An autonomous mower tows a sweeper on three horizontal pins. Each pin is held in a fork made of two of these lugs, hung from a cross tube of the chassis. Sizes count from the pin's centre.

- Pin: 20 mm diameter, 50 mm long, with a head. The near edge of its clip hole is 39 mm from the head.
- The fork is 27 mm wide inside.
- Cross tube: 40 mm square, underside 60 mm above the pin, from 78 to 118 mm ahead of it.
- In the outer forks a stop plate, 60 mm high and 6 mm thick, stands between the lugs. It is centred on the pin's height, with its rear face 39 mm ahead.
- If the sweeper snags, a pin takes 1,300 N fore and aft, shared by its two lugs.
- Outdoors, wet; 1,200 a year.

The pin sets the thickness: 27 mm plus two plates must fit within 39 mm, so 6 mm is the most it allows. I cut the lug by laser from S355 plate, which needs no bending, and tumble its edges.

The top edge lies under the cross tube for 36 mm, leaving 2 mm at each side for the weld. Half the snag load bends it there: 650 N × 60 mm / 1296 mm³ = 30 MPa.

The nose is a 40 mm round about a 20.3 mm hole, which leaves nearly 10 mm of metal round the pin. Where the stop plate stands, the lug is 66 mm high, so the plate's full 60 mm can be welded to it. Further ahead the lower edge slopes up towards the tube. One flat shape serves all six places, as it has no hand.

The part in build123d (millimetres):

```python
"""Hitch lug."""

from functools import cache
from math import cos, radians, sin
from build123d import *

BIG = 40
RAIL_Z = 290
RAIL_REAR = -192
RAIL_TOP = RAIL_Z + BIG / 2
HITCH = (-270, 250)
PITCH_LIMIT = 15
HITCH_LUG_T = 6
HITCH_EYE_W = 60
HITCH_STOP_H = 60
HITCH_PIN_D = 20
HITCH_STOP_X = (HITCH_EYE_W + HITCH_STOP_H * sin(radians(PITCH_LIMIT))) / 2 / cos(radians(PITCH_LIMIT))


def outline(points, r=0, plane=Plane.XY):
    with BuildSketch(plane) as shape:
        with BuildLine():
            Polyline(*points, close=True)
        make_face()
        if r:
            fillet(shape.vertices(), r)
    return shape.sketch


def plate(points, t, r=0, plane=Plane.XY, mode=Mode.ADD):
    """A polygon with corner radius r, t thick about its plane."""
    extrude(outline(points, r, plane), t / 2, both=True, mode=mode)


def holes(points, d, plane=Plane.XY, reach=1500):
    """Holes square to the plane, which reach to both sides of it."""
    with Locations(*[plane.location * Pos(x, y) for x, y in points]):
        Cylinder(d / 2, 2 * reach, mode=Mode.SUBTRACT)


@cache
def make_hitch_lug():
    face, top, low = RAIL_REAR - HITCH[0], RAIL_TOP - HITCH[1], -HITCH_STOP_H / 2 - 3
    with BuildPart() as lug:  # hangs under the rear tube
        plate([(-5, 19), (-5, -19), (HITCH_STOP_X, low), (face - 5, low), (face + BIG - 2, top - 15), (face + BIG - 2, top), (face + 2, top), (HITCH_STOP_X, -low), (25, 21)], HITCH_LUG_T, 2)
        Cylinder(20, HITCH_LUG_T)
        holes([(0, 0)], HITCH_PIN_D + 0.3)
    return lug.part


result = make_hitch_lug()
```
